This part joins a robot's hollow column to its pedestal. Datum: the arm's vertical axis, x to the rear, y across.

- Pedestal: M14 threads at (±100, ±100); its flat top spans x −130 to 190 and y ±130. Two Ø8 locating pins at (−100, ±72).
- Column: 9 mm walls, x −105 to 170, y ±85. Its lower end has M6 threads, 14 deep, at (−94, ±33) and at x −49, 49, 103 and 158 with y ±77.5.
- Two Ø12 × 28 pins at (76, ±74.5) locate the column. They must stay in this part when the column slips off; each enters the column by half its length.
- Two M4 earth terminals inside the column at (125, ±10).
- Loads: 2.1 kN m of tilt in a crash, and 6.1 kN m about the axis when the arm hits its stop.
- Dry hall; 400 a year.

The part has to spread a column's load to four bolts and hold a hard twist. I mill it from 20 mm 6061-T6 plate, 285 × 230 mm. The front corners have a 15 mm radius centred on the bolt holes.

The twist sets the pin holes. If the two pins took all of it, each would carry 6100 / 0.149 = 41 kN, or a mean 244 MPa on 12 × 14 mm of aluminium. But each pin is pushed at the mouth of its hole and tilts, so it yields at 0.41 of the full 386 MPa × 12 × 14 mm, or 27 kN. The pair alone holds 4.0 kN m, which is too little, and the screws' grip must add the rest. Ten M6 of class 12.9, tightened to 16 kN each, with friction of 0.2 and on average 119 mm from the middle between the pins, hold 3.8 kN m. Together that is 7.8 kN m against 6.1. The pins' holes are reamed 0.03 mm under size, so the pins stay here.

The column's ten screws come from below, with heads sunk 7 mm so that the underside lies flat on the pedestal. An M6 × 25 then reaches 12 mm into the column. The Ø16 bolt holes have Ø32 spot faces, 2 mm deep, for the bolts' washers. The holes for the pedestal's two pins are both reamed to 8.1 mm. At 8.00 mm they would have no play, and an error in their 144 mm spacing would jam them. The 0.1 mm lets the foot sit at most 0.04° askew. The earth threads are blind, from above.

The model, in build123d:

```python
"""Foot."""

from types import SimpleNamespace as Sizes
from build123d import *

PITCH = {3: 0.5, 4: 0.7, 5: 0.8, 6: 1, 8: 1.25, 10: 1.5}
CLEAR = {3: 3.4, 4: 4.5, 5: 5.5, 6: 6.6, 8: 9, 10: 11}
CBORE = {3: 6, 4: 7.5, 5: 9.5, 6: 11, 8: 14}
RUN_OUT = 2.5  # pitches drilled beyond a blind thread
REAM_STOCK = 0.2  # a reamed hole is drilled this much smaller
LEAD_IN = 0.5  # chamfer of seats and spigots
PRESS = 0.03  # in aluminium, the seat of a pressed bearing or dowel is this much under it
DOWEL_D = 5
DOWEL_DEPTH = 6.5
DOWEL_PLAY = 0.03


def mirrored(*points):
    return [(x, side * y) for x, y in points for side in (1, -1)]


def corners(x, y, centre=0):
    return mirrored((centre - x, y), (centre + x, y))


FOOT_FRONT, BASE_REAR, FOOT_W, FOOT_H, FOOT_R = -115, 170, 230, 20, 15
FLOOR_BOLTS, FLOOR_HOLE, FLOOR_SPOT, FLOOR_SPOT_DEPTH = corners(100, 100), 16, 32, 2  # four M14 bolts on a 200 square
FLOOR_DOWELS, FLOOR_DOWEL_D, FLOOR_DOWEL_PLAY = mirrored((-100, 72)), 8, 0.1  # the play takes up errors in the spacing of the pedestal's pins
RIM_Y = 77.5
RIM_SCREWS = mirrored((-94, 33), (-49, RIM_Y), (49, RIM_Y), (103, RIM_Y), (158, RIM_Y))
COLUMN_DOWEL = Sizes(d=12, l=28, depth=14.5, port=10.5, at=mirrored((76, 74.5)))  # with the screws, this pair holds 7.8 kN m when the arm hits its stop
FOOT_CBORE = 7
FOOT_EARTHS = mirrored((125, 10))
EARTH_THREAD = 9
LOW = (Align.CENTER, Align.CENTER, Align.MIN)
FLIP = Rot(180, 0, 0)


def above(points, z):
    return [Pos(x, y, z) for x, y in points]


def below(points, z):
    return [Pos(x, y, z) * FLIP for x, y in points]


def rod(d, z0, z1, mode=Mode.ADD):
    with Locations((0, 0, z0)):
        Cylinder(d / 2, z1 - z0, align=LOW, mode=mode)


def bore(d, z0, z1):
    rod(d, z0, z1, Mode.SUBTRACT)


def holes(places, d, depth):
    with Locations(*places):
        bore(d, -depth, 0)


def seats(places, d, depth):
    """Bores with a lead-in."""
    with Locations(*places):
        bore(d, -depth, 0)
        with Locations((0, 0, -LEAD_IN)):
            Cone(d / 2, d / 2 + LEAD_IN, LEAD_IN, align=LOW, mode=Mode.SUBTRACT)


def tapped(places, size, depth):
    """Blind threads, with the tap drill's run-out."""
    holes(places, size, depth)
    holes(places, tap_drill(size), depth + RUN_OUT * PITCH[size])


def dowel_holes(places, press=-DOWEL_PLAY, d=DOWEL_D, depth=DOWEL_DEPTH):
    """Blind and reamed, with the drill's run-out."""
    seats(places, d - press, depth)
    holes(places, d - REAM_STOCK, depth + 1)


def tap_drill(size):
    return {8: 6.8}.get(size, size - PITCH[size])


def column_dowel_holes(side, z, press=-DOWEL_PLAY):
    dowel_holes(side(COLUMN_DOWEL.at, z), press, COLUMN_DOWEL.d, COLUMN_DOWEL.depth)


def foot_outline():
    with BuildSketch() as outline:
        with Locations(((FOOT_FRONT + BASE_REAR) / 2, 0)):
            RectangleRounded(BASE_REAR - FOOT_FRONT, FOOT_W, FOOT_R)
        with Locations((BASE_REAR - FOOT_R, 0)):
            RectangleRounded(2 * FOOT_R, FOOT_W, 8)
    return outline.sketch


with BuildPart() as part:
    extrude(foot_outline(), FOOT_H)
    holes(above(FLOOR_BOLTS, FOOT_H), FLOOR_HOLE, FOOT_H)
    holes(above(FLOOR_BOLTS, FOOT_H), FLOOR_SPOT, FLOOR_SPOT_DEPTH)
    seats(above(FLOOR_DOWELS, FOOT_H) + below(FLOOR_DOWELS, 0), FLOOR_DOWEL_D + FLOOR_DOWEL_PLAY, FOOT_H)
    column_dowel_holes(above, FOOT_H, PRESS)
    holes(below(RIM_SCREWS, 0), CLEAR[6], FOOT_H)
    holes(below(RIM_SCREWS, 0), CBORE[6], FOOT_CBORE)
    tapped(above(FOOT_EARTHS, FOOT_H), 4, EARTH_THREAD)

result = part.part
```
